Your piece is the gripping half of a prosthetic thumb, 200 a year. It closes the thumb over its gearmotor and backs the rubber pad. Origin on the motor's axis, X to the tip, Y to the gripping side.

The metal rear half meets it at Y -0.5 up to X 50, then along a slope of 25.4° to the tip at X 76, with a 15 mm round at the bend. That half is 21 mm wide at X 20, 19.6 at X 35 and 17 at X 65. It offers an M2 thread square to the slope at X 60, and 2.4 mm holes, 3 mm deep, at X 29, Z ±7.9.

Keep clear of the motor (10 mm round, 9.4 over its last 3.5 mm, to X 51.3), its clamp (to X 19.5; 13.6 mm wide up to Y 4.8, then 12 with the screw's head and the passing ribbon, up to Y 9), and a ribbon that returns beside the motor, Z -5.9 to 1.5, up to Y 6.5. A rubber boot's round bead grips both halves near X 16, leaning 13°, and is glued in.

The pad is glued on from X 51 to the tip, has a 4.6 mm hole over the screw, and takes 40 N. The piece must come off for motor repairs.

The load here is mostly pressure: the pad pushes this half against the stiff metal half behind it. So it can be a light shell in sintered nylon, printed hollow side up and dyed black, with no mould.

It starts at X 13, past the drive's frame, and completes the thumb's round section. Inside, a square channel 11 mm wide, up to Y 5.5, clears the motor by 0.5 mm, and its round end clears the motor's tail by 0.4. A pocket 14 mm wide up to Y 5, and above it a box 12.4 mm wide, make room for the clamp, and a channel up to Y 6.8 for the ribbon.

One M2 screw at X 60 holds it to the slope. The head bears on 2 mm of nylon and lies in a 4.6 mm well, which goes on through the pad for the driver. Two pegs, 2 mm thick and 2.5 mm long, place it at X 29. The boot's bead lies in a groove across both halves and holds the root together, so no second screw is needed. For a motor repair the bead must first be peeled out of the groove, and glued in again afterwards.

The pad's seat is cut in two slopes with a 4 mm round between them. A shadow groove 0.5 mm wide runs along the seam.

The model, in CadQuery:

```python
"""Thumb belly."""

import math
import cadquery as cq

BOSS_HOLE_D = 2.5
FRAME_BASE = -6.8
FRAME_CLAMP = (12.7, 19.5)
FRAME_EAR = (9, 4)
THUMB_ROWS = [(-8.5, 0.6, 0, 11, 10.6, 3.4), (5, 0.6, 0, 11, 10.6, 3.4), (12, 0.6, 0, 11, 10.6, 2.8), (22, 0.6, 0, 11, 10.6, 2.8), (35, 0.6, 0, 9.8, 9.8, 2.5), (46, 0.9, 6, 9.2, 9.4, 2.4), (52.5, 2.4, 18, 8.7, 9.2, 2.4), (59.5, 5.9, 29, 8.5, 9, 2.4), (65.5, 9.6, 32, 8.1, 8.6, 2.4),
              (70.5, 11.8, 32, 6.9, 7.5, 2.3), (74, 12.8, 32, 4.8, 5.6, 2.2), (75.7, 13.1, 32, 2.4, 3.2, 2.1), (76.1, 13.2, 32, 0.9, 1.3, 2)]
THUMB_SEAM = [(-17, -0.5), (50, -0.5, 15), (83, 15.2)]
BELLY_X = 13
PEG_AT = (29, 7.9)
PEG_SIZE = (2, 2.5)
TROUGH_R, TROUGH_END, POCKET_CORNER, SEAM_GROOVE = 5.5, 49.3, 1.6, (0.5, 0.4)
THUMB_PAD = [(47, 14), (58, 5.6, 4), (83, 17.5), (73, 30)]
THUMB_SCREW_X = 60
MOUTH_X = 17.5
MOUTH_LEAN = -13
MOUTH_GROOVE = (-1.5, 2, 0.6)
PRINT_GAP = 0.2  # at each side of a printed pocket
MOUTH = cq.Location((MOUTH_X, 0, 0), (0, 0, 1), MOUTH_LEAN)  # in the thumb's frame


def cuboid(x, y, z):
    return cq.Workplane("XY").box(x[1] - x[0], y[1] - y[0], z[1] - z[0], centered=False).translate((x[0], y[0], z[0]))


def centred(size):
    return -size / 2, size / 2


def rod(plane, d, start, end):
    return cq.Workplane(plane).workplane(offset=start).circle(d / 2).extrude(end - start)


def oval(a, b, n=2.0):
    """A closed outline, a to each side along X and b along Y. n: 2 is an ellipse, 6 nearly square."""
    edges = []
    for side in (1, -1):
        turns = [k * math.pi / 400 for k in range(401)]
        fine = [cq.Vector(side * a * math.copysign(abs(math.cos(t)) ** (2 / n), math.cos(t)), side * b * round(math.sin(t), 9) ** (2 / n), 0) for t in turns]
        run = [0]
        for p, q in zip(fine, fine[1:]):
            run.append(run[-1] + (q - p).Length)
        points = [fine[0]]
        for k in range(1, 12):
            s = run[-1] * k / 12
            i = max(j for j in range(400) if run[j] <= s)
            points.append(fine[i] + (fine[i + 1] - fine[i]) * ((s - run[i]) / (run[i + 1] - run[i])))
        points.append(fine[-1])
        tangents = [cq.Vector(0, way * side * run[-1] / 12, 0) for way in (1, -1)]
        edges.append(cq.Edge.makeSpline(points, tangents=tangents, parameters=list(range(13)), scale=False))
    return cq.Wire.assembleEdges(edges)


def even(rows, count):
    """Rows at even steps, on curves that pass through the given ones and never overshoot them."""
    steps = [math.dist(a, b) for a, b in zip(rows, rows[1:])]
    rates = [[(v - u) / h for u, v in zip(a, b)] for a, b, h in zip(rows, rows[1:], steps)]
    slopes = [rates[0], *([2 * p * q / (p + q) if p * q > 0 else 0 for p, q in zip(a, b)] for a, b in zip(rates, rates[1:])), rates[-1]]
    out = []
    for i in range(count):
        s, k = i * sum(steps) / (count - 1), 0
        while k < len(steps) - 1 and s > steps[k]:
            s, k = s - steps[k], k + 1
        t, h = s / steps[k], steps[k]
        out.append([(1 + 2 * t) * (1 - t) ** 2 * a + t * (1 - t) ** 2 * h * p + t * t * (3 - 2 * t) * b + t * t * (t - 1) * h * q for a, b, p, q in zip(rows[k], rows[k + 1], slopes[k], slopes[k + 1])])
    return out


def across(x, y=0.0, z=0.0, lean=0.0):
    """A section's place across X: its X along Z, its Y along -Y."""
    lean = math.radians(lean)
    return cq.Location(cq.Plane((x, y, z), (0, 0, 1), (math.cos(lean), math.sin(lean), 0)))


def thumb_body(proud=0.0):
    rows = even([(x, y, lean / 4, *rest) for x, y, lean, *rest in THUMB_ROWS], 32)
    sections = [oval(wide + proud, thick + proud, n).moved(across(x, y, 0, 4 * lean)) for x, y, lean, thick, wide, n in rows]
    return cq.Workplane(obj=cq.Solid.makeLoft(sections))


SEAM_SLOPE = math.atan2(THUMB_SEAM[2][1] - THUMB_SEAM[1][1], THUMB_SEAM[2][0] - THUMB_SEAM[1][0])
BELLY_SCREW = cq.Plane((THUMB_SCREW_X, THUMB_SEAM[1][1] + (THUMB_SCREW_X - THUMB_SEAM[1][0]) * math.tan(SEAM_SLOPE), 0), (0, 0, 1), (-math.sin(SEAM_SLOPE), math.cos(SEAM_SLOPE), 0))
BELLY_SEAT = 2
BELLY_HEAD_D = 4.6
BEHIND_SEAM = [*THUMB_SEAM, (THUMB_SEAM[-1][0], -20), (THUMB_SEAM[0][0], -20)]


def side_cut(corners):
    """A prism across the thumb, inside corners (x, y) or (x, y, radius)."""
    body = cq.Workplane("XY").workplane(offset=-15).polyline([c[:2] for c in corners]).close().extrude(30)
    for corner in corners:
        if len(corner) > 2:
            x, y, r = corner
            body = body.edges("|Z").edges(cq.selectors.NearestToPointSelector((x, y, 0))).fillet(r)
    return body


def thumb_room():
    """What frame and gearmotor take up in the thumb, and the groove for the boot's bead. The gearmotor lies free, half a millimetre from the walls."""
    pocket = cuboid((-12, FRAME_CLAMP[1] + POCKET_CORNER), (FRAME_BASE, 5), centred(-2 * FRAME_BASE + 2 * PRINT_GAP)).edges("|Y").fillet(POCKET_CORNER)
    trough = (
        cq.Workplane("XZ")
        .moveTo(0, 0)
        .lineTo(0, TROUGH_R)
        .lineTo(TROUGH_END, TROUGH_R)
        .tangentArcPoint((TROUGH_END + TROUGH_R, 0), relative=False)
        .close()
        .revolve(180, (0, 0), (1, 0))
    )
    opening = cq.Workplane("XZ", origin=(TROUGH_END / 2, TROUGH_R, 0)).slot2D(TROUGH_END + 2 * TROUGH_R, 2 * TROUGH_R).extrude(TROUGH_R)
    return [pocket, trough.union(opening), mouth_band()]


def mouth_band():
    """What lies outside the floor of the round groove that takes the boot's bead, just inside its mouth."""
    (at, r, deep), steps = MOUTH_GROOVE, (-0.9, -0.7, -0.4, 0, 0.4, 0.7, 0.9)
    (_, y, _, thick, wide, n), lean = THUMB_ROWS[2], math.radians(MOUTH_LEAN)
    middle = (y - at * math.sin(lean)) / math.cos(lean)
    rings = []
    for k in steps:
        out = r * (1 - math.sqrt(1 - k * k)) - deep
        place = cq.Location(cq.Plane((at + r * k, middle, 0), (0, 1, 0), (1, 0, 0)))
        rings.append(oval(thick / math.cos(lean) + out, wide + out, n).moved(place))
    floor = cq.Workplane(obj=cq.Solid.makeLoft(rings))
    band = cuboid((at + r * steps[0] + 0.05, at + r * steps[-1] - 0.05), centred(40), centred(40)).cut(floor)
    return cq.Workplane(obj=band.val().moved(MOUTH))


(high, deep), end = SEAM_GROOVE, TROUGH_END + 2
belly = (
    thumb_body()
    .cut(side_cut(BEHIND_SEAM))
    .cut(cuboid((-12, BELLY_X), (-5, 20), (-15, 15)))
    .cut(side_cut(THUMB_PAD))
)
# a shadow groove runs along the seam, from the boot to the tip
belly = belly.cut(
    side_cut(BEHIND_SEAM)
    .translate((0, high, 0))
    .intersect(cuboid((MOUTH_X + 1, 90), (-5, 20), (-15, 15)))
    .cut(thumb_body(-deep))
)
# room for the clamp's ear and for the gearmotor's ribbon
belly = belly.cut(cuboid((0, FRAME_CLAMP[1] + 0.3), (0, FRAME_EAR[0] + 0.2), centred(12.4)))
belly = belly.cut(cuboid((0, end), (0, 6.8), (-5.9, 1.5)).edges(">X and >Y").fillet(1))
for tool in thumb_room():
    belly = belly.cut(tool)
belly = belly.cut(rod(BELLY_SCREW, BOSS_HOLE_D, -1, 8)).cut(rod(BELLY_SCREW, BELLY_HEAD_D, BELLY_SEAT, 8))
pegs = (
    cq.Workplane("XZ", origin=(PEG_AT[0], THUMB_SEAM[0][1] + 1, 0))
    .pushPoints([(0, PEG_AT[1]), (0, -PEG_AT[1])])
    .circle(PEG_SIZE[0] / 2)
    .extrude(PEG_SIZE[1] + 1)
)

result = belly.union(pegs)
```
